Two fingertips turn this knob to close a micrometer with a limited force. It drives a sprung toothed ring inside it. Lengths start at the face of the collar in front of the knob.

- Hub that it turns on: 6.44 mm across, 4.2 mm long.
- Toothed ring: round, 6.3 mm across, from 3.85 to 5.65 mm; then a hexagon, 5.38 mm across flats, to 8.25 mm. It slides 0.35 mm rearward at each click.
- Spring: 5.2 mm outside, from 8.25 to 11.95 mm.
- Retaining screw: head 7.35 mm across, from 11.95 to 14.0 mm.
- The drive slips at 8 N mm on closing. On opening it doesn't slip.
- A push or pull of the fingers must not change the force on the teeth.
- Hands are oily.

Plan for 4,000 a year.

The knob must turn the ring yet leave it free to slide, so it has a hexagonal hole, 5.5 mm across flats, round the ring's 5.38 mm hexagon. They overlap by 2 mm.

Free-cutting steel is turned, broached, knurled and chromed. The hexagon measures 6.35 mm over its corners, less than the 6.5 mm bore in front, so a broach passes straight through. The front bore is 6.15 mm deep and leaves the round part of the ring 0.6 mm to move, against the 0.35 mm it needs.

Finger thrust goes to two faces of the knob's own. The front face meets the collar, and the floor of a 7.5 mm cup at the rear meets the screw's head, each with 0.1 mm of play. The teeth feel only the spring.

The knob is 13.9 mm long and ends flush with the screw. The grip is 9.5 mm across, with 9.6 mm of diamond knurl for oily fingers.

CAD program (CadQuery, mm):

```python
"""Ratchet knob. z = 0 is its front face, 0.1 mm behind the collar's face, and z runs rearward.

HUB_TO, RING_AT, KNOB_AT and HEAD_AT start at the collar's far end, NECK_L in front of its face.
"""

import math

import cadquery as cq

NECK_L = 2.9
SKIRT_D = 8.4
SKIRT_L = 3.3
KNOB_D = 9.5
KNOB_L = 13.9
KNOB_GAP = 0.1
KNOB_KNURL = KNOB_D, SKIRT_L + 0.4, KNOB_L - 0.6, 40, 8, 0.2
HUB_D = 6.5
HUB_TO = 7.1
TOOTH_H = 0.35
RING_L = 4.4
RING_STEP = 1.8
RING_LIFT = 0.6
CUP_D = 7.5
HEX_AF = 5.5
COIL_L = 3.7
RING_AT = HUB_TO - TOOTH_H
KNOB_AT = NECK_L + KNOB_GAP
HEAD_AT = RING_AT + RING_L + COIL_L
HEX_FROM, HEX_TO = RING_AT + RING_STEP + RING_LIFT - KNOB_AT, HEAD_AT - KNOB_GAP - KNOB_AT


def knurl(d, start, end, around, along, deep):
    """A band of diamonds that runs out to its root at both ends."""
    rows, columns = 2 * along, 2 * around

    def corner(k, row):
        crest = (k + row) % 2 == 0 and 0 < row < rows
        r = d / 2 - deep * (not crest)
        angle = 2 * math.pi * (k % columns) / columns
        return cq.Vector(r * math.cos(angle), r * math.sin(angle), start + (end - start) * row / rows)

    facets = [[corner(k, row) for k in range(columns)] for row in (0, rows)]
    for k in range(columns):
        for row in range(rows):
            a, b, c, e = corner(k, row), corner(k + 1, row), corner(k + 1, row + 1), corner(k, row + 1)
            facets += [(a, b, c), (a, c, e)] if (k + row) % 2 else [(a, b, e), (b, c, e)]
    faces = [cq.Face.makeFromWires(cq.Wire.makePolygon(facet, close=True)) for facet in facets]
    return cq.Solid.makeSolid(cq.Shell.makeShell(faces))


def knob_blank():
    d, start, end, *_, deep = KNOB_KNURL
    hub, cup, skirt, body = HUB_D / 2, CUP_D / 2, SKIRT_D / 2, d / 2 - deep - 0.04
    return (
        cq.Workplane("XZ")
        .polyline([(hub + 0.2, 0), (skirt, 0), (skirt, SKIRT_L), (body, start), (body, end), (cup + 0.4, KNOB_L), (cup + 0.15, KNOB_L),
                   (cup, KNOB_L - 0.4), (cup, HEX_TO), (0, HEX_TO), (0, HEX_FROM), (hub, HEX_FROM), (hub, 0.2)])
        .close()
        .revolve(360, (0, 0, 0), (0, 1, 0))
    )


grip = cq.Workplane(obj=knurl(*KNOB_KNURL)).cut(cq.Workplane("XY").circle(SKIRT_D / 2).extrude(KNOB_L))
hex_r = HEX_AF / 2 / math.cos(math.pi / 6)
hexagon = (
    cq.Workplane("XY")
    .polyline([(hex_r * math.cos(math.radians(a)), hex_r * math.sin(math.radians(a))) for a in range(0, 360, 60)])
    .close()
    .extrude(KNOB_L)
)
knob = knob_blank().cut(hexagon).union(grip)

result = knob
```
